A spraying drone of 66.4 kg, fully loaded, lands on two skids. Each lies fore and aft under two legs. Positions are along the skid, aft positive.

- Leg fittings at -133 and 178 mm: 25.1 mm bores, 66 mm long, each with an M4 bolt crossing nearly level.
- Foam pads, which alone touch the ground, are centred at -343.5 and 404.5 mm. They are 215 mm long and stretch on from a 24 mm bore.
- Ribbed plugs with 4 mm heads close the ends, flush with the pads' outer ends.
- A 3 g landing puts 490 N on each pad and must not bend the skid for good.
- Mud, fertiliser and wet grass.

The yearly need is 800.

The pads sit outboard of the legs, so the skid works as a cantilever. The worse one is aft: 490 N x 0.2265 m = 111 N m at the leg's bolt. The fittings fix the outside at 25 mm, which leaves wall and alloy to choose.

With 1.5 mm of wall the section modulus is 614 mm³ and the stress 181 MPa. A 1.2 mm wall would see 218 MPa, too near the 240 MPa or so at which 6061-T6 yields. The bolt holes are nearly level, so they lie close to the neutral axis and cost little strength.

The tube is sawn 955 mm long, which leaves room for the plugs' heads at both ends. Two 4.5 mm holes are drilled in a jig, so that both legs line up. It stays straight: upturned ends would need a bender and leave less tube for the pads. Anodising guards it against fertiliser.

The part in CadQuery (millimetres):

```python
"""Skid."""

import cadquery as cq

CLEAR_M4 = 4.5
SKID_Y = (-451, 512)
LEG_D = 25
LEG_Y = (-133, 178)
SKID_WALL = 1.5
PLUG_HEAD = 4


def pipe(d, wall, z0, z1, holes):
    """A tube along z; holes: the z of each cross bolt, along x."""
    tube = (
        cq.Workplane("XY", origin=(0, 0, z0))
        .circle(d / 2)
        .circle(d / 2 - wall)
        .extrude(z1 - z0)
    )
    bolts = (
        cq.Workplane("YZ")
        .pushPoints([(0, z) for z in holes])
        .circle(CLEAR_M4 / 2)
        .extrude(d, both=True)
    )
    return tube.cut(bolts)


result = pipe(LEG_D, SKID_WALL, SKID_Y[0] + PLUG_HEAD, SKID_Y[1] - PLUG_HEAD, LEG_Y)
```
